Users step on the plastic covers at the rear corners of a treadmill. Each cover's 3 mm roof needs a support that takes a foot of 900 N to the frame.

The frame offers an upright steel plate, 6 mm thick, with two tapped M6 holes 52 mm apart in its outer face. Take the point midway between them as datum. The plate's top edge is 58 mm above it at the rear. Next comes a slot for the roller's shaft, 57 mm wide and open at the top, whose floor is 14.5 mm above datum; in front of the slot the edge is 26 mm above datum. The shaft ends 1 mm short of the plate's outer face. The roof's inner face runs parallel to the line of the holes, 72.5 mm above, and extends inboard over the roller. The foot is centred 30 mm inboard of the plate's outer face. The roller's tube begins 95 mm inboard and reaches 62 mm above datum; the running belt begins 105 mm inboard. The support must touch neither. Both corners are alike, so we need 6,000 a year.

The foot lands inboard of the only fixing, so the support is an angle: one leg screwed to the frame plate's outer face, the other passing over its top edge and under the roof.

The upper leg is 76 mm wide and reaches 98 mm inboard of the fixing face. Its top lies 0.5 mm below the roof, which therefore settles on steel almost at once. At 5 mm thick it still clears the roller's tube by about 5 mm, and its tip stays 7 mm outside the belt.

A foot bends the upright leg with 900 x 32.5 = 29 N·m, or 29,000 / 317 = 91 MPa. Mild steel S235 carries that.

It is laser cut, bent once and zinc plated. The inside radius equals the thickness, and the two 6.6 mm holes lie 72 mm down, far from the bend. The shape is symmetrical, so one piece serves both corners.

CAD program (CadQuery, mm):

```python
"""Insert bracket, drawn upside down: z runs down from its top, x inboard from the upright leg's outer face.

The brief's datum is at (5, 0, 72).
"""

import cadquery as cq

SIDES = (1, -1)
INSERT = (103, 76, 83)
INSERT_T = 5
INSERT_SCREWS = (26, 72)

(wide, long, high), t = INSERT, INSERT_T

# The plate, the bend along Y and the leg; the outer faces lie on x = 0 and z = 0.
bracket = (
    cq.Workplane("XZ")
    .moveTo(wide, 0)
    .lineTo(wide, t)
    .lineTo(2 * t, t)
    .tangentArcPoint((t, 2 * t), relative=False)
    .lineTo(t, high)
    .lineTo(0, high)
    .lineTo(0, 2 * t)
    .tangentArcPoint((2 * t, 0), relative=False)
    .close()
    .extrude(long / 2, both=True)
    .edges("|Z and >X")
    .fillet(6)
    .edges("|X and >Z")
    .fillet(4)
)

screws = (
    cq.Workplane("YZ")
    .pushPoints([(s * INSERT_SCREWS[0], INSERT_SCREWS[1]) for s in SIDES])
    .circle(6.6 / 2)
    .extrude(t)
)

result = bracket.cut(screws)
```
